The post carries a prosthetic thumb on the palm frame and lets it swing. Origin: where the upright swing axis crosses the thumb's flexion axis; y toward the palm, z up.

- Frame seat at y = -32: holes for M3 screws, entering 6.7 mm, at z = -1.7 and 10.3; 2 mm dowels at z = -6.3 and 14.9.
- Two 12 mm motors beside the seat, axes 9 mm each side and about level with it.
- Thumb bracket turns below z = 6.3, out to radius 11.2. Its stop lugs (radius 6.6 to 11.2, z 6.3 to 9) meet flats 3.7 mm each side of the middle.
- Swing bush: 7 mm outside, z 6.3 to 13.3. 10 mm disc springs on top.
- Detent plunger: 5.08 x 7.5 mm along y at z = 3.6, nose at radius 10.4, with a 10.4 mm spring behind. Its underside has a flat, 1.9 mm below its axis and 4 mm long from the nose; a 2 mm pin across that flat, at y = -13.3, z = 0.65, keeps it in.
- 50 N on the thumb twists the seat with 4.2 N m.
- 2,000 a year.

The post is an arm from the frame to an eye round the swing axis. It is milled from 7075-T6 bar, since the plunger's 5.2 mm bore leaves only 1.1 mm of wall each side, and 0.7 mm at its bottom, and hard anodised because the plunger slides in it. The threads and the seats of dowels, keeper pin and bush are masked: a 0.05 mm coat, half of which grows outward, would narrow each hole by 0.05 mm, and the dowels' press is only 0.02 mm.

The arm is 7.4 mm wide, so its own flanks are the swing's stops. At the seat it narrows to a 5.6 mm toe, because the motors leave only 6 mm there. Its front face stands at 11.5 mm, 0.3 mm clear of the bracket. The eye is 10.4 mm across, enough for the disc springs, and blends into the arm with 3.2 mm fillets.

The foot is a 3 mm flange, 25.6 mm tall. Its height sets the dowels 21.2 mm apart, so the twist shears each with 4200 / 21.2 = 200 N. The screws only clamp. The plunger's bore is blind, 16.8 mm deep, and holds the spring at its fitted length. The keeper pin is pressed across it, so the post can be assembled before the bracket is on.

The part in CadQuery (millimetres):

```python
"""Thumb post."""

import cadquery as cq

DOWEL_PRESS = 1.98
DOWEL_LEAD = 2.4
RIB_TOP = -3.5
THUMB_AT = (-18.6, 28.5, 53)
GIMBAL_TOP = 6.3
SECTOR_R = 11.2
NOTCH = 1
PLUNGER_BORE = 5.2
PLUNGER_L = 7.5
PLUNGER_Z = 3.6
PLUNGER_NOSE = 0.4
DETENT_SPRING_L = 10.4
SWING_BUSH_D = 7
POST_W, POST_H, POST_R, POST_FILLET, POST_SCREW, POST_SCREWS, POST_THREAD = 7.4, 7, 5.2, 3.2, 3, (-1.7, 10.3), 7.5
POST_DOWELS = (-6.3, 14.9)
POST_FLANGE = (3, 2.2)
POST_TOE, POST_FACE, KEEPER_PIN = (5.6, 2.7, 4.5), -11.5, (-13.3, 0.65)  # the toe stands between two motors: width, length, end of its taper
PLUNGER_R = SECTOR_R - NOTCH + PLUNGER_NOSE / 2

POST_FOOT, POST_TOP = RIB_TOP - THUMB_AT[1], GIMBAL_TOP + POST_H
POST_SOLE = sum(POST_SCREWS) - POST_TOP
POST_ENDS, POST_HEEL = (POST_DOWELS[0] - POST_FLANGE[1], POST_DOWELS[1] + POST_FLANGE[1]), POST_FOOT + POST_FLANGE[0]
POST_FLANK = [(POST_TOE[0] / 2, POST_FOOT), (POST_TOE[0] / 2, POST_FOOT + POST_TOE[1]), (POST_W / 2, POST_FOOT + POST_TOE[2]), (POST_W / 2, 0)]
PLUNGER_DEPTH = PLUNGER_R + PLUNGER_L + DETENT_SPRING_L + POST_FACE

low, high = POST_ENDS

# plan: a round head on a tapered flank, filleted where they meet
plan = (
    cq.Workplane("XY", origin=(0, 0, low))
    .circle(POST_R)
    .extrude(high - low)
    .union(
        cq.Workplane("XY", origin=(0, 0, low))
        .polyline(POST_FLANK + [(-x, y) for x, y in POST_FLANK[::-1]])
        .close()
        .extrude(high - low)
    )
    .edges("|Z")
    .edges(cq.selectors.BoxSelector((-POST_R, -POST_R, low), (POST_R, -1, high)))
    .fillet(POST_FILLET)
)

# side view: flange, body and the arm that holds the swing bush
side = (
    cq.Workplane("YZ")
    .polyline([
        (POST_FOOT, low), (POST_HEEL, low), (POST_HEEL, POST_SOLE), (POST_FACE, POST_SOLE),
        (POST_FACE, GIMBAL_TOP), (10, GIMBAL_TOP), (10, POST_TOP), (POST_HEEL, POST_TOP),
        (POST_HEEL, high), (POST_FOOT, high),
    ])
    .close()
    .extrude(10, both=True)
)

top = cq.Workplane("XY", origin=(0, 0, POST_TOP))
face = cq.Workplane("ZX", origin=(0, POST_FACE, PLUNGER_Z))
flank = cq.Workplane("YZ", origin=(POST_W / 2, *KEEPER_PIN))
foot = cq.Workplane("XZ", origin=(0, POST_FOOT, 0))

post = (
    plan.intersect(side)
    .copyWorkplane(top)
    .pushPoints([(0, 0)])
    .cskHole(SWING_BUSH_D, SWING_BUSH_D + 0.6, 90)
    .copyWorkplane(face)
    .pushPoints([(0, 0)])
    .hole(PLUNGER_BORE, PLUNGER_DEPTH)
    .copyWorkplane(flank)
    .pushPoints([(0, 0)])
    .cskHole(DOWEL_PRESS, DOWEL_LEAD, 90)
    .copyWorkplane(foot)
    .pushPoints([(0, z) for z in POST_SCREWS])
    .hole(POST_SCREW, POST_THREAD)
    .copyWorkplane(foot)
    .pushPoints([(0, z) for z in POST_DOWELS])
    .cskHole(DOWEL_PRESS, DOWEL_LEAD, 90, POST_FLANGE[0])
)

result = post
```
